Fingers must be kept out of a roller chain that drives a drum, and the cover has to come off for service with the gear motor in place. Take the drum's axis and the flat panel behind the chain as datum, seen from the drum. The motor's sprocket is 140 mm left and 249 mm below, and shifts 4 mm right or 16 mm left for tensioning. The chain sweeps 63 mm round both centres. Hubs and shaft end reach 81 mm from the panel; the gear unit's face begins at 97 mm, and its 25 mm shaft comes through to the lower sprocket. The gear unit is 144 mm wide, but only 76 mm just above its feet. Its motor lies to the left, 186 mm below the drum's axis, and shifts with it: a flange 120 mm across begins 227 mm left of the axis and 89 mm from the panel, and the body, 156 mm across, 252 mm left and 71 mm from the panel. Four tapped M6 holes in the panel lie 250 mm left and 110 mm right, at 43 mm above and 127 mm below. A floor plate closes the space 318 mm below the axis. It is damp and dusty there; make 60 a year.

The motor's shaft stands in the way of any cover pushed on from the front, so this one drops on from above. It is a hood with a slot in its face, open at the bottom, that passes over the shaft. The slot is 51 mm wide: 25 for the shaft, 20 for tensioning, and 3 on each side. The gear unit stands 10 mm behind the face, and the motor's flange passes 2 mm behind its left corner.

A plain slot would not keep fingers out: one could pass through the 10 mm gap and the slot. Just above the feet, the gear unit's edge lies as little as 2.5 mm beyond the slot's, and the chain runs 19 mm inside the face, where ISO 13857 asks for 80 mm behind a 10 mm gap. So a 2 mm strip is welded on edge to the face, round the slot's sides and top and flush with its edge. The weld runs along the strip's outer side, clear of the shaft. The strip stands out 8 mm, which leaves 2 mm to the gear unit; behind a gap of up to 4 mm, the standard asks for only 2 mm.

I make it from 2 mm 304 sheet, laser cut and folded, since it carries only itself and needs no paint.

The hood is 330 mm wide, 400 mm high and 87 mm deep, or 95 mm over the strip. Its face then runs 4 mm outside the hubs, between them and the gear unit. With the motor drawn fully left, the chain still clears the side by 13 mm.

Side tabs lie on the panel and take the four screws. The hood ends 1 mm above the floor plate, so it seats on the panel and not on its lower edge.

The model, in FreeCAD:

```python
"""Chain guard. The drum's axis runs along y at x = 20, z = 407; the panel's face is at y = 379, and z is up."""

import FreeCAD as App
import Part
from FreeCAD import Vector
from math import asin, cos, degrees, radians

INCH = 25.4
WIDTH = 730
PLATE = 6
RING_T = 8
CORNER_GAP = 0.4
OUTER = WIDTH / 2
AXIS_X, AXIS_Z = 20, 407
CLEAR = {5: 5.5, 6: 6.6, 8: 9, 10: 11}  # clearance holes
BASE = (1060, 172, 86)
PANEL_Y = OUTER + RING_T
PANEL_FACE = PANEL_Y + PLATE
CHAIN_PITCH = 5 / 8 * INCH
CHAIN_SPAN = 18
CENTRES = CHAIN_SPAN * CHAIN_PITCH
GEARBOX = (144, 104, 72)
OUTPUT_D = 25
MOTOR_Z = BASE[2] + GEARBOX[2]
CHAIN_ANGLE = 180 - degrees(asin((AXIS_Z - MOTOR_Z) / CENTRES))  # below +x
MOTOR_X = AXIS_X + CENTRES * cos(radians(CHAIN_ANGLE))
TAKE_UP, SLACKEN = 20, 4  # the gear motor's travel in its slots, and how much of that is toward the drum
SLOTS_X = MOTOR_X + SLACKEN - TAKE_UP / 2
GUARD_T, GUARD_X, GUARD_Z, GUARD_Y, GUARD_TAB, GUARD_SCREW_Z = 2, (-215, 115), (90, 490), 466, 26, (280, 450)
GUARD_STRIP = 8  # stands out from the face round the slot, to 2 from the gear unit, and keeps fingers out
GUARD_SCREWS = [(x, z) for x in (GUARD_X[0] - 15, GUARD_X[1] + 15) for z in GUARD_SCREW_Z]  # the panel's four tapped holes


def prism(points, direction):
    """A closed polygon, extruded."""
    return Part.Face(Part.makePolygon(points + points[:1])).extrude(direction)


def fillet(shape, r, points):
    """Rounds the edges that run through the points."""
    vertices = [Part.Vertex(p) for p in points]
    edges = [e for e in shape.Edges if any(e.distToShape(v)[0] < 1e-5 for v in vertices)]
    return shape.makeFillet(r, edges)


def flap(length, depth, t, ears):
    """The top side, folded back from the front of the guard. Its ears close the corners."""
    middle, back = (left + right) / 2, GUARD_Y - depth
    profile = [(back, top), (GUARD_Y, top), (GUARD_Y, top - 4 * t),
               (GUARD_Y - t, top - 4 * t), (GUARD_Y - t, top - t), (back, top - t)]
    bend = prism([Vector(middle - length / 2, y, z) for y, z in profile], Vector(length, 0, 0))
    bend = fillet(bend, t, [Vector(middle, GUARD_Y - t, top - t)])
    bend = fillet(bend, 2 * t, [Vector(middle, GUARD_Y, top)])
    plate = Part.makeBox(length + 2 * ears, depth - 2 * t, t,
                         Vector(middle - length / 2 - ears, back, top - t))
    return bend.fuse(plate)


def arch(r, y, depth):
    """Straight up from the guard's bottom edge, and round about the motor's shaft."""
    a, b = Vector(SLOTS_X - r, y, bottom), Vector(SLOTS_X - r, y, MOTOR_Z)
    c, d = Vector(SLOTS_X + r, y, MOTOR_Z), Vector(SLOTS_X + r, y, bottom)
    wire = Part.Wire([
        Part.LineSegment(a, b).toShape(),
        Part.Arc(b, Vector(SLOTS_X, y, MOTOR_Z + r), c).toShape(),
        Part.LineSegment(c, d).toShape(),
        Part.LineSegment(d, a).toShape(),
    ])
    return Part.Face(wire).extrude(Vector(0, depth, 0))


(left, right), (bottom, top), t = GUARD_X, GUARD_Z, GUARD_T

# front, two sides and two tabs, folded from one sheet
profile = [
    (right + GUARD_TAB, PANEL_FACE + t), (right, PANEL_FACE + t), (right, GUARD_Y),
    (left, GUARD_Y), (left, PANEL_FACE + t), (left - GUARD_TAB, PANEL_FACE + t),
    (left - GUARD_TAB, PANEL_FACE), (left + t, PANEL_FACE), (left + t, GUARD_Y - t),
    (right - t, GUARD_Y - t), (right - t, PANEL_FACE), (right + GUARD_TAB, PANEL_FACE),
]
inside_bends = [(right, PANEL_FACE + t), (left, PANEL_FACE + t), (left + t, GUARD_Y - t), (right - t, GUARD_Y - t)]
outside_bends = [(right - t, PANEL_FACE), (left + t, PANEL_FACE), (left, GUARD_Y), (right, GUARD_Y)]
half_way = (bottom + top) / 2
guard = prism([Vector(x, y, bottom) for x, y in profile], Vector(0, 0, top - bottom - 2 * t))
guard = fillet(guard, t, [Vector(x, y, half_way) for x, y in inside_bends])
guard = fillet(guard, 2 * t, [Vector(x, y, half_way) for x, y in outside_bends])
guard = guard.fuse(flap(right - left - 4 * t, GUARD_Y - PANEL_FACE - 7, t, t - CORNER_GAP))

# slot for the gear motor's shaft, the strip welded on edge round it, and screw holes
slot_width = OUTPUT_D + TAKE_UP + 6
slot = arch(slot_width / 2, GUARD_Y - t - 1, t + GUARD_STRIP + 2)
strip = arch(slot_width / 2 + t, GUARD_Y, GUARD_STRIP)  # solid until the slot is cut
screws = [Part.makeCylinder(CLEAR[6] / 2, GUARD_Y, Vector(x, 0, z), Vector(0, 1, 0)) for x, z in GUARD_SCREWS]

result = guard.fuse(strip).cut(slot)
for screw in screws:
    result = result.cut(screw)
result = result.removeSplitter()
Part.show(result)
```
